Plugs lying crosswise (12 along the row, 26 across, 4.5 high) are pushed in a row into a nest. This part carries them. Heights are from the deck, lengths back from the nest end, widths from the row's centreline.

- Plugs slide at height 25.
- Pusher: 4 thick, its face moving from 42.1 to 22.1. A side bar lies 18.5 to 26.5 in front; the bridge joining them comes to 78.1. A keeper plate covers the bar at height 29.3, M3 at 50 and 102, 30.5 in front.
- Chute floor: underside at 29.5, from 37.4 backward.
- Cover and feed block at height 30: M3 at 4.5, 13.5, 22.4 and 32.4, 18.3 behind.
- Chute post on the rear face, 23.3 behind: M4 at 93.6 and 104.6, height 16.
- Deck holes on the centreline: M5 at 25 and 72, 4 mm dowels at 10 and 88.
- On the deck in front: a dross tray from 1.6 to 32.6, 17 high, its rear 22.5 in front; the pusher cylinder's bracket from 33.6 to 41.6, 59 high, its rear 26.8 in front.
- Push 13 N; 200 a year.

Channel, pusher guide and mounting faces must agree with each other, so I mill them in one 110 long block of 6061. A push of 13 N asks nothing of its strength.

The channel is 26.6 wide and 5 deep, so a plug has 0.6 sideways and, under the cover, 0.5 above. The front wall is 5 wide; the rear one is 10, because it takes the M3 threads. The front wall stops 76.6 from the end, 1.5 short of the pusher's bridge at full stroke.

The pusher's bar runs in a groove 8.4 wide between that wall and an outer lip, with 0.2 each side. The lip is 29.3 high, so the keeper leaves 0.3 over the 4 mm bar. Below the chute I mill the walls down to 29.3 as well, 0.2 clear of its floor. Two dowel holes in the underside keep the track in line with the nest when it is refitted.

Over the 43 next to the nest, the block's front is cut back to 22 from the centreline. That leaves 0.5 to the dross tray and, at the 6.5 fillet, 1.1 to the cylinder's bracket.

CAD program (CadQuery, mm):

```python
"""Plug track."""

import cadquery as cq

PITCH = {3: 0.5, 4: 0.7, 5: 0.8}
DOWEL_SET = 8
DOWEL_PRESS = 3.98
LEAD_IN = 0.5

PLUG_W = 12
PLUG_T = 4.5
PLUG_LENGTH = 26
CHANNEL_W, CHANNEL_H = PLUG_LENGTH + 0.6, PLUG_T + 0.5
SOLDER_X = 119
TRACK_H = 25
TRACK_END, TRACK_LENGTH = SOLDER_X - PLUG_W / 2 - 0.4, 110
TRACK_SIDES = (-CHANNEL_W / 2 - 5, CHANNEL_W / 2 + 10)
TRACK_COVER_SCREWS = [(x, CHANNEL_W / 2 + 5) for x in (-13.5, -4.5)]
TRACK_SCREWS, TRACK_DOWELS = [(-72, 0), (-25, 0)], [(-88, 0), (-10, 0)]
PUSHER_STROKE = 20
QUEUE = 3
PUSHER_OVERTRAVEL = 1.5
QUEUE_X = SOLDER_X + PLUG_W / 2 - QUEUE * PLUG_W
PUSHER_X = QUEUE_X + PUSHER_OVERTRAVEL - PUSHER_STROKE
PUSHER_T = 4
PUSHER_PLAY = 0.2
PUSHER_TAIL = 66
PUSHER_BRIDGE = 10
PUSHER_BAR_Y = (-26.5, -18.5)
KEEPER_X, KEEPER_Y, KEEPER_H = (-TRACK_LENGTH, -43), -34.5, TRACK_H + PUSHER_T + 0.3
KEEPER_SCREWS = [(-102, -30.5), (-50, -30.5)]
STOP_WALL_X = QUEUE_X - 1
DROP_PLAY = 0.8
LIP_X, DROP_X = STOP_WALL_X - PLUG_W - DROP_PLAY, STOP_WALL_X - PLUG_W / 2 + 0.2
FEED_BLOCK_SCREWS = [(x, CHANNEL_W / 2 + 5) for x in (-2, 8)]
CHUTE_POST_X = 13.5
CHUTE_POST_SCREWS = [(-5.5, 16), (5.5, 16)]


def block(x, y, z):
    return (
        cq.Workplane("XY")
        .box(x[1] - x[0], y[1] - y[0], z[1] - z[0], centered=False)
        .translate((x[0], y[0], z[0]))
    )


def tap(body, plane, points, m, depth):
    """Threaded holes, with the core drilled two pitches deeper."""
    return (
        body.copyWorkplane(plane)
        .pushPoints(points)
        .cboreHole(m - PITCH[m], m, depth, depth + 2 * PITCH[m])
    )


def dowel_seat(body, plane, points):
    return (
        body.copyWorkplane(plane)
        .pushPoints(points)
        .cskHole(DOWEL_PRESS, DOWEL_PRESS + 2 * LEAD_IN, 90, DOWEL_SET + 1)
    )


top, front, fillet_r, wall_lead = TRACK_H + CHANNEL_H, -22, 6.5, 1
(left, step), rear = KEEPER_X, TRACK_SIDES[1]
groove = (PUSHER_BAR_Y[0] - PUSHER_PLAY, PUSHER_BAR_Y[1] + PUSHER_PLAY)
wall = PUSHER_X - PUSHER_TAIL + PUSHER_BRIDGE + PUSHER_STROKE + 1.5 - TRACK_END

track = (
    cq.Workplane("XY")
    .polyline([(left, KEEPER_Y), (step, KEEPER_Y), (step, front), (0, front), (0, rear), (left, rear)])
    .close()
    .extrude(TRACK_H)
    .edges(cq.selectors.NearestToPointSelector((step, front, TRACK_H / 2)))
    .fillet(fillet_r)
)
front_wall = (
    cq.Workplane("XY", origin=(0, 0, TRACK_H))
    .polyline([
        (wall, groove[1]),
        (0, groove[1]),
        (0, -CHANNEL_W / 2 - wall_lead),
        (-wall_lead, -CHANNEL_W / 2),
        (wall, -CHANNEL_W / 2),
    ])
    .close()
    .extrude(CHANNEL_H)
)
track = (
    track.union(block((left, 0), (CHANNEL_W / 2, rear), (TRACK_H, top)))
    .union(front_wall)
    .union(block(KEEPER_X, (KEEPER_Y, groove[0]), (TRACK_H, KEEPER_H)))  # the pusher's bar runs between this lip and the front wall
    .cut(block((left, LIP_X + 0.5 - TRACK_END), TRACK_SIDES, (KEEPER_H, top)))  # the chute's foot lies here
)

underside = cq.Workplane(cq.Plane(origin=(0, 0, 0), xDir=(1, 0, 0), normal=(0, 0, -1)))
track = tap(track, underside, TRACK_SCREWS, 5, 12)
track = dowel_seat(track, underside, TRACK_DOWELS)

feed_block_screws = [(x + DROP_X - TRACK_END, y) for x, y in FEED_BLOCK_SCREWS]
track = tap(track, cq.Workplane("XY", origin=(0, 0, top)), TRACK_COVER_SCREWS + feed_block_screws, 3, 8)
track = tap(track, cq.Workplane("XY", origin=(0, 0, KEEPER_H)), KEEPER_SCREWS, 3, 8)

chute_post_screws = [(z, x + CHUTE_POST_X - TRACK_END) for x, z in CHUTE_POST_SCREWS]
track = tap(track, cq.Workplane("ZX", origin=(0, rear, 0)), chute_post_screws, 4, 10)

result = track
```
